- Last gear of a toy's drive. It turns a cam through a clutch ring, and slips when the cam is blocked.
- Datum: the ring's flat face, with distances forward from it, in mm.
- Shaft: 2.0 steel; the wheel turns and slides on it.
- Driving pinion: nylon, 10 teeth, module 0.5, 20°, profile shift +0.35, shaft distance 12.5. Its teeth reach from 0 to 6.2, where a step follows.
- Ratio 4:1.
- Ring: nylon, 16 across; six dogs stand 0.6 forward, from 5 to 7.7 radius, 1.6 wide at the tip, with flanks of 40°.
- Spring: 5.6 outside, 4.2 inside, stopped at 7.0. It needs a length of 5.2 and presses the wheel on to the ring.
- Slip comes at up to 0.24 N m. Greased.
- 200,000 a year.

A ratio of 4:1 asks for 40 teeth. With a shift of −0.35 they match the pinion's +0.35 at 12.5 mm. The tip diameter is 20.6 mm.

To slip, the wheel must climb 0.6 mm forward and stay in mesh. I make it 5 mm wide, so that it ends at 5.6 mm when lifted, still short of the step at 6.2 mm. The teeth carry 0.24 N m / 10 mm = 24 N. If one tooth takes it all at its tip, its root, 0.83 mm thick and 1.1 mm lower, sees 6 × 24 × 1.1 / (5 × 0.83²) = 46 MPa. Acetal yields at about 65 MPa, so the teeth hold, though with no great margin.

The spring does not fit in front of a solid wheel, so it goes inside. A ring-shaped pocket opens to the front and leaves a floor 1.8 mm thick, which gives the spring its 5.2 mm. The hub in the middle is 3.9 mm across, guides the spring and keeps the bore 5 mm long, so that with 0.15 mm of play on the shaft the wheel tilts by 1.7° at most.

Six notches in the rear face take the dogs with 0.04 mm to spare. The wheel is moulded in acetal, which wears little against the nylon of pinion and ring.

CAD program (FreeCAD, mm):

```python
"""Clutch wheel. Z = 0 is the ring's flat face, and forward is -Z. CLUTCH_Y, RING_Y and COLLAR_Y count rearward from the toy's middle plane."""

import math
import FreeCAD as App
import Part
from FreeCAD import Vector

DRAFT = 1
MODULE = 0.5
PRESSURE_ANGLE = 20
BACKLASH = 0.1
SHIFT = 0.35
WHEEL_TEETH = 40
RUN_D = 2.15
CLUTCH_Y = -1.9
RING_Y = 3.1
SLEEVE_D = 3.8
COLLAR_Y = -4.6
COLLAR = 0.7
CLUTCH_FITTED = 5.2
RING_D = 16
DOGS = 6
CAM_DOGS = (5, 7.7, 0.6, 1.6, 40)


def slope(angle):
    return math.tan(math.radians(angle))


def involute(angle):
    return math.tan(angle) - angle


def half_tooth(teeth, shift, radius):
    """Half the angle that a spur tooth takes up at a radius."""
    pitch, pressure = MODULE * teeth / 2, math.radians(PRESSURE_ANGLE)
    thickness = MODULE * (math.pi / 2 + 2 * shift * math.tan(pressure)) - BACKLASH / 2
    return thickness / (2 * pitch) + involute(pressure) - involute(math.acos(min(pitch * math.cos(pressure) / radius, 1)))


def toothed(teeth, flank, turn=0):
    """The outline of a wheel; flank: (radius, half angle) from root to tip. A tooth points along X, or a gap if turn is a half."""
    def at(radius, angle, step):
        angle += 2 * math.pi * (step + turn) / teeth
        return Vector(radius * math.cos(angle), radius * math.sin(angle), 0)

    edges = []
    for k in range(teeth):
        rising = [at(r, -a, k) for r, a in flank]
        falling = [at(r, a, k) for r, a in reversed(flank)]
        following = at(flank[0][0], -flank[0][1], (k + 1) % teeth)
        edges += [
            Part.Arc(*rising).toShape(),
            Part.LineSegment(rising[-1], falling[0]).toShape(),
            Part.Arc(*falling).toShape(),
            Part.LineSegment(falling[-1], following).toShape(),
        ]
    return Part.Face(Part.Wire(edges))


def spur_radii(teeth, shift):
    pitch = MODULE * teeth / 2
    return pitch - MODULE * (1.25 - shift), pitch + MODULE * (shift + 0.95)


def spur(teeth, shift, turn=0):
    root, tip = spur_radii(teeth, shift)
    base = MODULE * teeth / 2 * math.cos(math.radians(PRESSURE_ANGLE))
    foot = half_tooth(teeth, shift, root) * (root / base if root < base else 1) ** 0.3
    middle = max((root + tip) / 2, base + 0.1)
    return toothed(teeth, [(root, foot), (middle, half_tooth(teeth, shift, middle)), (tip, half_tooth(teeth, shift, tip))], turn)


def dogs(sizes, grow=0):
    """A clutch's face teeth, which hang from z = 0."""
    inner, outer, height, width, flank = sizes
    flare = height / slope(flank)
    corners = [(-width / 2 - grow, -height - grow), (width / 2 + grow, -height - grow), (width / 2 + flare + 2 * grow, 0), (-width / 2 - flare - 2 * grow, 0)]
    start, stop = inner - 2 * grow, outer + 2 * grow
    points = [Vector(start, y, z) for y, z in corners]
    dog = Part.Face(Part.makePolygon(points + points[:1])).extrude(Vector(stop - start, 0, 0))
    return [dog.rotated(Vector(0, 0, 0), Vector(0, 0, 1), 360 * k / DOGS) for k in range(DOGS)]


depth = RING_Y - CLUTCH_Y
down = Vector(0, 0, -1)

wheel = spur(WHEEL_TEETH, -SHIFT, 0.5).extrude(down * depth)
wheel = wheel.cut(dogs(CAM_DOGS, 0.04))

floor = Vector(0, 0, COLLAR_Y + COLLAR + CLUTCH_FITTED - RING_Y)
pocket_r = RING_D / 2 - 0.5
sleeve_r = SLEEVE_D / 2 + 0.05
spread = depth * slope(DRAFT)
pocket = Part.makeCone(pocket_r, pocket_r + spread, depth, floor, down)
sleeve = Part.makeCone(sleeve_r, sleeve_r - spread, depth, floor, down)
wheel = wheel.cut(pocket.cut(sleeve))

wheel = wheel.cut(Part.makeCylinder(RUN_D / 2, depth + 2, Vector(0, 0, 1), down))

result = wheel
Part.show(result)
```
